- Joins the pan motor to the roll motor of a drone's camera gimbal, and carries the harness inside.
- Datum: centre of the pan motor's lower face; x aft, z up.
- Both motors: 68 across, four M3 on a 40 circle, hollow shaft, 16 opening wanted.
- The roll motor's back bolts on at x 98, its axis at z -105, pointing forward. A stop pin (M3) sits 40 above that axis.
- Leads with plugs up to 10 across pass from the pan shaft to a plastic outlet in the arm's lower end, at z -129, held by two screws from the sides.
- The camera's tail sweeps a 97 radius about a cross axis at x -36, z -105.
- Landing: 84 N, about 130 forward of the upright part.
- Rain. 60 a year.

The arm turns a corner and has to hide a harness, so a bent box tube does both jobs. It is 40 x 15 x 2: inside, 36 x 11 lets the 10 mm plugs through, and round the bend too if they are under 20 long. The landing load gives 11 N m, or 11 MPa in the full section, so the section is chosen for room and stiffness.

The bend has a 45 radius on the centreline, which leaves flat seats for both 68 motors. The outer wall stretches by 7.5 / 45 = 17%. T6 temper would crack at that; T4 takes it, over a mandrel.

The nose is cut away underneath at 15°. It would otherwise stand within the camera tail's 97 radius; now it stays 104 away. The cut also opens the tube below the pan motor's screws. For the roll motor's screws and the stop pin's, the far wall has 6.5 holes for a key. Left open, these five would let rain run down inside to the plugs at the outlet. So once the screws are tight, one piece of outdoor aluminium foil tape, 48 wide, covers them all from z -57 to -127, with 4 folded round each side; it is renewed whenever the screws have been reached. Push-in caps wouldn't seat in the lowest two holes: inside, the outlet's spigot comes up to their lower edges, and the side walls are only 0.6 away. Both motors' seats are drilled in one jig after bending, so the axes meet. How square they stand depends on the bend, which is checked and set to 90° before drilling.

CAD program (OpenSCAD, mm):

```openscad
// Pan arm. From the middle of the pan motor's face. The tube's nose is scarfed, for the screws and the camera's sweep.

$fn = 96;
eps = 0.01;

M3_CLEAR = 3.4;

function ring(radius, count, first = 0) =
    [for (k = [0 : count - 1]) radius * [cos(first + 360 * k / count), sin(first + 360 * k / count)]];

BELLY_Z = 314;
WALL = 1.2;
DECK_Z = BELLY_Z + WALL;
HANGER_H = 25;
AXIS_Z = 175;
DRIVE_H = 25;
DRIVE_PORT = 16;
DRIVE_HOLES = ring(20, 4, 45);
RING_T = 4;
DAMPER_H = 15;
RING_Z = DECK_Z - HANGER_H - RING_T;
FLOAT_Z = RING_Z + RING_T + DAMPER_H;  // the pan motor's upper face, in the drone's own heights

// box tube 40 x 15 x 2
PAN_W = 40;
PAN_DEEP = 15;
PAN_WALL = 2;
PAN_BEND = 45;
PAN_X = 113;
PAN_NOSE = 19.5;
PAN_FOOT = 24;
PAN_SCARF = 15;

PAN_Z = FLOAT_Z - DRIVE_H;
PAN_RISE = PAN_Z - AXIS_Z;
POST_X = PAN_X - PAN_DEEP / 2;
ROLL_PIN = [40, 0];
KEY_WAY = 6.5;  // taped over against rain once the screws are tight
OUTLET_SCREW = 3.6;

level = -PAN_DEEP / 2;

function bend(radius, angles) =
    [for (a = angles) [POST_X - PAN_BEND + radius * cos(a), level - PAN_BEND + radius * sin(a)]];

// A bent bar along the arm's middle line, longer by extra at both ends
module bar(width, deep, extra = 0) {
    nose = -PAN_NOSE - extra;
    foot = -PAN_RISE - PAN_FOOT - extra;
    rotate([90, 0, 0])
        linear_extrude(width, center = true)
            polygon(concat(
                [[nose, level + deep / 2]],
                bend(PAN_BEND + deep / 2, [90 : -1.5 : 0]),
                [[POST_X + deep / 2, foot], [POST_X - deep / 2, foot]],
                bend(PAN_BEND - deep / 2, [0 : 1.5 : 90]),
                [[nose, level - deep / 2]]
            ));
}

module roll_seat() {
    translate([PAN_X - PAN_DEEP, 0, -PAN_RISE])
        rotate([0, -90, 0])
            children();
}

// Holes through the wall at z = 0
module wall_holes(diameter, spots) {
    for (p = spots)
        translate(p)
            cylinder(d = diameter, h = 2 * (PAN_WALL + 1), center = true);
}

difference() {
    bar(PAN_W, PAN_DEEP);
    bar(PAN_W - 2 * PAN_WALL, PAN_DEEP - 2 * PAN_WALL, eps);

    // scarf
    translate([-PAN_NOSE, 0, -PAN_WALL])
        rotate([0, PAN_SCARF, 0])
            translate([-60, -PAN_W, -PAN_DEEP])
                cube([120, 2 * PAN_W, PAN_DEEP]);

    // pan motor
    wall_holes(DRIVE_PORT, [[0, 0]]);
    wall_holes(M3_CLEAR, DRIVE_HOLES);

    // roll motor, and the ways for its screws and key
    roll_seat() {
        wall_holes(DRIVE_PORT, [[0, 0]]);
        wall_holes(M3_CLEAR, concat(DRIVE_HOLES, [ROLL_PIN]));
        translate([0, 0, -PAN_DEEP])
            wall_holes(KEY_WAY, concat(DRIVE_HOLES, [ROLL_PIN]));
    }

    // outlet screws
    translate([POST_X, 0, OUTLET_SCREW - PAN_RISE - PAN_FOOT])
        rotate([90, 0, 0])
            cylinder(r = 1.55, h = PAN_W + 2, center = true);
}
```
